- A trim strip on a power supply's front panel. It hides fixings and frames the meter window.
- Datum: x from the panel's middle, z from its lower edge (mm).
- Seat: a recess over the panel's full 483 width, z 45 to 75.5, 1 deep.
- Window pane: 84 × 28, centred at x 0, z 60, flush with the recess floor; its edges must be hidden. The displays behind it span x -38 to 29, z 48 to 62.
- Flush heads to hide: x ±207, z 52 and 70; x ±104, z 49.5 and 70.5.
- Rack slots in the panel: 12 × 7, centred at x ±230.5, z 66.2; the heads of M6 screws press on the strip there.
- Touched and wiped often, indoors.
- 1,000 a year.

The recess is 1 mm deep, so a 0.5 mm strip sits half a millimetre below the panel's ribs, where a sliding neighbour in the rack can't catch its long edges. I choose 5052 aluminium, laser-cut and anodised: a flat outline needs no tool, and the coat stands up to wiping.

The strip is 30.1 mm high, which leaves a 0.2 mm gap along each long edge. It runs the full 483 mm and so covers every fixing head.

The window opening is 80 × 26 mm. It overlaps the pane by 2 mm at the ends and 1 mm above and below, which hides the pane's edges and leaves both displays in view. Only 1.8 mm of metal remains below the opening and 2.3 mm above it, so the strip must be handled flat until it is bonded.

The two 12 × 7 mm slots repeat those of the panel, so the rack screws keep their full adjustment.

The model, in CadQuery:

```python
"""Upper fascia, lying flat: y is the height above the panel's lower edge (the brief's z), and the visible face looks up."""

import cadquery as cq

PANEL_W = 483
PANEL_H = 88
UPPER_BAND = (45, 75.5)
FASCIA_T, FASCIA_GAP = 0.5, 0.2
RACK_Z = 44.45
SLOT_L, SLOT_W, SLOT_X = 12, 7, 230.5  # for M6, and they take in the rack's holes, 465.1 apart
SLOTS = [(s * SLOT_X, PANEL_H / 2 + k * RACK_Z / 2) for k in (-1, 1) for s in (-1, 1)]
VIEW_W, VIEW_H, VIEW_Z = 80, 26, 60


result = (
    cq.Workplane("XY")
    .moveTo(0, sum(UPPER_BAND) / 2)
    .rect(PANEL_W, UPPER_BAND[1] - UPPER_BAND[0] - 2 * FASCIA_GAP)
    .pushPoints(SLOTS[2:])
    .slot2D(SLOT_L, SLOT_W)
    .moveTo(0, VIEW_Z)
    .rect(VIEW_W, VIEW_H)
    .extrude(FASCIA_T)
)
```
